On our welding positioner the work table turns and is live, and its current has to get back to a fixed cable. This part is the rotating contact. It mounts on the rear face of a steel faceplate; measure from that face and the table's axis. The faceplate has six M8 threads on a 296 mm circle. Two fixed, sprung copper-graphite brushes, each 32 mm across, press on the part at a radius of 178 mm, on a plane 9 mm behind the faceplate. They share 350 A, run dry and push with 59 N each. A fixed barrel of 238 mm diameter ends 13 mm short of the faceplate. The table turns at up to 70 degrees a second. We need 240 a year.

Steel would rust under a dry brush and the contact would heat, so the ring is brass, cut from 10 mm plate. It's 390 mm outside and 270 mm inside. The fixed barrel ends 3 mm behind it, and the bore is 16 mm wider than the barrel all round.

The brushes cover radii from 162 to 194 mm. I face a track from 158 mm out to the rim, 1 mm deep, so the pads run on a true surface 9 mm from the faceplate, with 4 mm to spare inside and 1 mm outside. The inner band stays at full thickness and takes six 9 mm holes for the M8 screws. Their heads reach out to a radius of 154.5 mm and so stay clear of the pads.

The back lies flat on the faceplate over the ring's whole width, which gives the current a short, broad way across.

The model, in CadQuery:

```python
"""Return ring, on the table's axis. z points toward the faceplate: its rear face is at z = 10, the brushes' track at z = 1."""

import cadquery as cq

CLEARANCE = {3: 3.4, 4: 4.5, 5: 5.5, 6: 6.6, 8: 9, 10: 11, 12: 13.5, 16: 17.5}

RING_D, RING_BORE, RING_T, TRACK_BORE, TRACK_SINK = 390, 270, 10, 316, 1

ring = (
    cq.Workplane("XY", origin=(0, 0, TRACK_SINK))
    .circle(RING_D / 2)
    .extrude(RING_T - TRACK_SINK)
    .faces("<Z")
    .workplane()
    .circle(TRACK_BORE / 2)
    .extrude(TRACK_SINK)
    .faces(">Z")
    .workplane()
    .hole(RING_BORE)
    .polarArray(296 / 2, 30, 360, 6)
    .hole(CLEARANCE[8])
)

result = ring
```
